- Top and bottom member of the rearmost frame in a carrier's drop-down side wall. The wall is 1,360 mm long and made of three frames in a row.
- This frame measures 518 x 410 mm outside. Its uprights are 30 mm wide and 40 deep, and meet the rails at the corners.
- Thin sheet fills the frame, set at mid-depth.
- The shut wall is held at its two ends only. Load: 1 kN outward anywhere on the top edge.
- When the wall drops open, a 40 mm rubber buffer meets the bottom member 59 mm from the frame's forward end.
- Men lift the wall by hand, so weight matters.
- Rain and mud; water must not get inside.
- Four per vehicle, 400 a year.

The worst place for the load is the frame's forward end, 518 mm from one support of the wall and 842 from the other: 1 kN x 518 x 842 / 1,360 = 321 Nm. If the top rail carries it alone, a 30 x 40 x 1.2 tube with its 40 mm depth across the wall has 1.8 cm³ and sees 177 MPa. S235 bears that, and the thin wall keeps the lift light.

The section matches the uprights, so I mitre both ends at 45 degrees. A mitred corner closes both tubes with one weld and leaves no open end for water. The long edge is 518 mm, the frame's full length, and the short one 458.

The ends mirror each other, so the same piece turned over serves as top and bottom. The bottom one offers the buffer a flat face. I cut it on the mitre saw from stock tube and drill nothing.

The part in build123d (millimetres):

```python
"""Tail frame rail."""

from build123d import *

FACE = 30
DEPTH = 40
TUBE_WALL = 1.2
SEAMS = (-706, -300, 136, 654)  # a side is three frames in a row
FRAMES = dict(zip(("Head", "Middle", "Tail"), zip(SEAMS, SEAMS[1:])))


def opening(frame):
    return FRAMES[frame][1] - FRAMES[frame][0] - 2 * FACE


w = FACE
h = DEPTH
wall = TUBE_WALL
length = opening("Tail") + FACE
mitred = True

with BuildPart() as piece:
    with BuildSketch(Plane.XY.offset(-w * mitred)):
        RectangleRounded(w, h, 2 * wall)
        RectangleRounded(w - 2 * wall, h - 2 * wall, wall, mode=Mode.SUBTRACT)
    extrude(amount=length + 2 * w * mitred)
    if mitred:
        split(bisect_by=Plane((0, 0, 0), z_dir=(1, 0, 1)))
        split(bisect_by=Plane((0, 0, length), z_dir=(1, 0, -1)))

result = piece.part
```
